This is the first of three jaws in a 65 mm self-centring chuck, moved by a ring with a spiral rib. Heights are in mm from the ring's face, distances in mm from the chuck's axis.
- Guideway: 10 wide, open at both ends, narrowed to 6 by two tongues between heights 5.7 and 8.7.
- Rib: 1.9 wide, 2.1 high, pitch 4, its middle between radii 16.7 and 28.7. With the chuck shut, the middle of its groove crosses this guideway at 17.2, 21.2 and 25.2.
- Travel 18. The three jaws meet at the centre and must hold bar from 3 to 30.
- Turned end for end, in the third jaw's guideway, it helps hold discs up to 55.
- Shut, it stays within radius 32.5; top no higher than 35.
- Grip 700 N; side cut 150 N at the top.
- Chips, oil, hard steel work.
- 1,500 a year.

The jaw rubs on work, tongues and rib, so it is O1 tool steel, milled, hardened, then ground on its guides and gripping faces.

The body is 9.94 mm wide. Grooves in both sides fit the tongues with 0.03 mm above and below, and take the tipping. The nose is a 120 degree wedge, so three jaws close to the centre; a 1 mm flat on its tip bears on the bar. The upper two of three steps grip discs when the jaw is reversed.

Six teeth at 4 mm pitch start 5.2 mm from the axis, in line with the groove. With the jaw 18 mm out, the first is at 23.2 mm, still inside the spiral. Each tooth is a lens 1.95 mm thick with 12 mm flanks, rounder than any part of the rib's inner side, and alike on both faces for reversing. If one tooth takes all the grip, its shear is 700 / 12 mm² = 58 MPa.

CAD program (build123d, mm):

```python
"""Jaw A. Heights here run from z = 0, which lies 15.3 below the ring's face; x runs outward from the chuck's axis.

Turned end for end, with jaws 1 and 3 exchanged, the steps grip work of 28 to 65 across."""

from math import pi, sqrt, tan
from build123d import *

BREAK = 0.3
CHUCK_D = 65
WAY_W, WAY_FLOOR, TONGUE_GAP, TONGUE = 10, 15.3, 6, (21, 24)
SCROLL_PITCH = 4
SCROLL_START = 16.7
RIB_H = 2.1
JAW_ROOT = WAY_FLOOR + RIB_H + 0.2
JAW_STEPS = [(29.5, 29.5), (19, 34.5), (10.5, 39.5)]  # reach and height
JAW_ANGLES = (120, 0, -120)  # jaws 1, 2 and 3, in the order in which the spiral's end takes them in
JAW_NOSE = 0.3
JAW_LAND = 1
JAW_PLAY = 0.06
JAW_GROOVE = TONGUE_GAP - 0.4
TOOTH_W, TOOTH_H, TOOTH_R, TOOTH_END, JAW_TEETH, TEETH_FROM = 1.95, 2.1, 12, 0.3, 6, 5  # lens-shaped, so the jaws reverse
SCROLL_TURN = -14
UP = (Align.CENTER, Align.CENTER, Align.MIN)
CUT = Mode.SUBTRACT


def jaw_teeth(number):
    """Where the teeth of jaw 1, 2 or 3 stand when the chuck is shut."""
    stagger = (0.5 + (SCROLL_TURN - JAW_ANGLES[number - 1]) / 360) * SCROLL_PITCH
    first = TEETH_FROM + (SCROLL_START + stagger - TEETH_FROM) % SCROLL_PITCH
    return [first + k * SCROLL_PITCH for k in range(JAW_TEETH)]


def jaw_outline(reach, stock=0):
    half, nose = (WAY_W - JAW_PLAY) / 2 + stock, JAW_NOSE - stock
    flank, end = nose + (half - JAW_LAND / 2) * tan(pi / 6), sqrt(reach**2 - half**2)
    with BuildSketch() as outline:
        with BuildLine():
            Polyline((end, half), (flank, half), (nose, JAW_LAND / 2), (nose, -JAW_LAND / 2), (flank, -half), (end, -half))
            ThreePointArc((end, -half), (reach, 0), (end, half))
        make_face()
    return outline.sketch


def tooth_outline():
    with BuildSketch() as lens:
        with Locations((TOOTH_W / 2 - TOOTH_R, 0)):
            Circle(TOOTH_R)
        with Locations((TOOTH_R - TOOTH_W / 2, 0)):
            Circle(TOOTH_R, mode=Mode.INTERSECT)
        fillet([v for v in lens.vertices() if abs(v.Y) > 1], TOOTH_END)
    return lens.sketch


number = 1

with BuildPart() as jaw:
    for reach, height in JAW_STEPS:
        with BuildSketch(Plane.XY.offset(JAW_ROOT)):
            add(jaw_outline(reach))
        extrude(amount=height - JAW_ROOT)
    chamfer(jaw.edges().group_by(Axis.Z)[-1], BREAK)
    with Locations((0, 0, TONGUE[0] - JAW_PLAY / 2)), GridLocations(0, JAW_GROOVE + WAY_W, 1, 2):
        Box(CHUCK_D, WAY_W, TONGUE[1] - TONGUE[0] + JAW_PLAY, align=UP, mode=CUT)
    with BuildSketch(Plane.XY.offset(JAW_ROOT)), Locations(*[(x, 0) for x in jaw_teeth(number)]):
        add(tooth_outline())
    extrude(amount=-TOOTH_H)

result = jaw.part
```
